Children join the beams of a construction toy with this piece, and must be able to pull it out again with their fingers. It connects two parts that lie face to face. Measured from the joint plane, each part spans 0.1 to 7.9 mm and has a 4.9 mm through hole with a counterbore, 6.26 mm wide and 0.6 mm deep, at both faces. In eight places one part is a controller's wall that ends at 7.3 mm, without the far counterbore. Nothing may reach beyond 7.9 mm. The worst-loaded joint in a rover pushes sideways on the pin with 43 N. In four places one part stands off by 4.2 mm, so that the pin enters it by only 3.8 mm and must hold there by friction alone. The worst-loaded joint is one of these four, and its push is upright. A rover takes 22, which makes 2.2 million a year.

The pin has to spring each time it is used, so it is acetal, and at 2.2 million a year it is moulded complete.

It is symmetrical, 15.8 mm long, with a 6 mm collar in the middle that sinks half into each part and sets the depth. The shank is 4.8 mm, free in the hole. Each end is hollow, with a 3.2 mm bore and a slot 6.4 mm long, so two prongs can bend inward. Lips 5.5 mm across are squeezed in by 0.3 mm a side and open in the far counterbore, or behind the controller's wall. They are ramped on both flanks, so they also pull out; about 20 N is expected, to be tested.

Where the pin enters only half way the lips can't open. There they and four thin ribs, 5.0 mm across, rub in the hole.

The slotted wall has about 8 mm² of section, so 43 N gives 5 MPa of shear. Bending is worse, since that joint stands off: from the middle of the grip in the hole to the slot's root is 4.8 mm, which makes 206 N mm. With the slot upright, in line with the push, both prongs share it on a section modulus of 5.7 mm³: 36 MPa, where acetal yields at about 65 MPa. The other end, which the second part holds, is slotted in the same plane and bent harder: its slot's root is 7.8 mm from the middle of that grip, and the collar has more play than the shank, so up to 335 N mm reaches it, or 59 MPa. With the slot level, one prong takes nearly all of it on 0.95 mm³, over 200 MPa, and folds. Nothing on the pin sets its angle, so as drawn it bears the 43 N only if it is turned right, and then with little to spare: the building instructions must show the slot upright in those four places, and that joint is to be tested under its load. The mould parts along the axis. A flat on the collar keeps the gate's scar clear of the counterbore.

The model, in build123d:

```python
"""Pin."""

import functools
import math
from build123d import *

U = 8  # hole pitch
DRAFT = 0.6
CBORE_DEPTH = 0.6  # 0.8 leaves too deep a thin rim to fill
END_GAP = 0.1  # each end of a piece stays this far inside the grid
PIN_D, PIN_BORE = 4.8, 3.2  # free in the 4.9 hole
RIB_D, RIB_R, TIP_RIBS, MIDDLE_RIBS = 5, 0.8, (3.6, 6.8), (2.6, 6.4)  # only four thin ribs on the sprung walls rub in a hole
LIP_D, LIP_R, LIP_L = 5.5, 2.35, 0.75  # two crescent lips, each bent in by 0.3: about 15 N to push in, 20 N to pull out
COLLAR_D, COLLAR_L = 6, 2 * CBORE_DEPTH + END_GAP
GATE_FLAT = LIP_D / 2  # a flat on the collar keeps the gate's scar off the counterbore
SLOT_W, SLOT_L, MIDDLE_SLOT = 1.2, 6.4, (1.2, 7.8)


def outline(*points, radius=0):
    with BuildSketch(mode=Mode.PRIVATE) as sketch:
        Polygon(*points, align=None)
        if radius:
            fillet(sketch.vertices(), radius)
    return sketch.sketch


def rect(x0, x1, y0, y1, radius=0):
    x0, x1 = sorted((x0, x1))
    y0, y1 = sorted((y0, y1))
    return outline((x0, y0), (x1, y0), (x1, y1), (x0, y1), radius=radius)


def turned(*points):
    """A closed half section (radius, z), ready to revolve about Z."""
    return Plane.XZ * outline(*points)


def drafted(sketch, z0, z1, angle=DRAFT, edge=0):
    """A sketch drawn from z0 to z1, narrowing toward z1, where its edge may be rounded."""
    with BuildPart(mode=Mode.PRIVATE) as body:
        extrude(sketch, amount=abs(z1 - z0), dir=(0, 0, 1))
        if angle:
            draft(body.faces().filter_by(Plane.XY, reverse=True), Plane.XY, angle)
        if edge:
            fillet(body.faces().filter_by(Plane.XY).sort_by(Axis.Z)[-1].edges(), edge)
    return Pos(0, 0, z0) * (body.part if z1 > z0 else body.part.mirror(Plane.XY))


def post(r, at, z0, z1, angle=DRAFT):
    """A round boss or core pin of radius r at z0, narrowing toward z1."""
    with BuildPart(mode=Mode.PRIVATE) as body:
        revolve(turned((0, z0), (r, z0), (r - abs(z1 - z0) * math.tan(math.radians(angle)), z1), (0, z1)))
    return Pos(*at) * body.part


def block(x, y, z):
    return drafted(rect(*x, *y), *z, angle=0)


def friction_rib(z0, z1):
    with BuildPart(mode=Mode.PRIVATE) as rib:
        revolve(turned((0, z0), (RIB_R - 0.15, z0), (RIB_R, z0 + 0.7), (RIB_R, z1 - 0.5), (RIB_R - 0.15, z1), (0, z1)))
    return rib.part


@functools.cache
def prong(holes):
    """The slotted end of a friction pin, from z = 0 through so many holes. Its lips, ramped on both sides, click into the far counterbore; a second slot lets it spring in the first of two holes."""
    tip, last, rise = holes * U - END_GAP, (holes - 1) * U, (LIP_D - PIN_D) / 2
    foot = tip - LIP_L
    with BuildPart(mode=Mode.PRIVATE) as lip:
        revolve(turned((0, foot - 0.1), (LIP_R - rise - 0.1, foot - 0.1), (LIP_R, foot + rise), (LIP_R - 0.3, tip), (0, tip)))
    with BuildPart(mode=Mode.PRIVATE) as end:
        revolve(turned((0, 0), (PIN_D / 2, 0), (PIN_D / 2, tip - 0.3), (PIN_D / 2 - 0.2, tip), (0, tip)))
        with Locations([(0, way * (LIP_D / 2 - LIP_R)) for way in (-1, 1)]):
            add(lip.part)
        with PolarLocations(RIB_D / 2 - RIB_R, 4, 45):
            add([friction_rib(last + TIP_RIBS[0], last + TIP_RIBS[1])] + [friction_rib(*MIDDLE_RIBS)] * (holes - 1))
        add(post(PIN_BORE / 2, (0, 0), tip, 0), mode=Mode.SUBTRACT)
        with BuildSketch(Plane.YZ):
            for z0, z1 in [(tip - SLOT_L, tip + SLOT_W)] + [MIDDLE_SLOT] * (holes - 1):
                with Locations((0, (z0 + z1) / 2)):
                    SlotOverall(z1 - z0, SLOT_W, rotation=90)
        extrude(amount=LIP_D, both=True, mode=Mode.SUBTRACT)
    return end.part


def beyond_gate_flat():
    return block((-COLLAR_D, COLLAR_D), (GATE_FLAT, COLLAR_D), (-COLLAR_L, COLLAR_L))


holes = 1

with BuildPart() as part:
    Cylinder(COLLAR_D / 2, COLLAR_L)
    Cylinder(PIN_BORE / 2, COLLAR_L, mode=Mode.SUBTRACT)
    add(beyond_gate_flat(), mode=Mode.SUBTRACT)
    add(prong(holes))
    add(prong(1), rotation=(180, 0, 0))

result = part.part
```
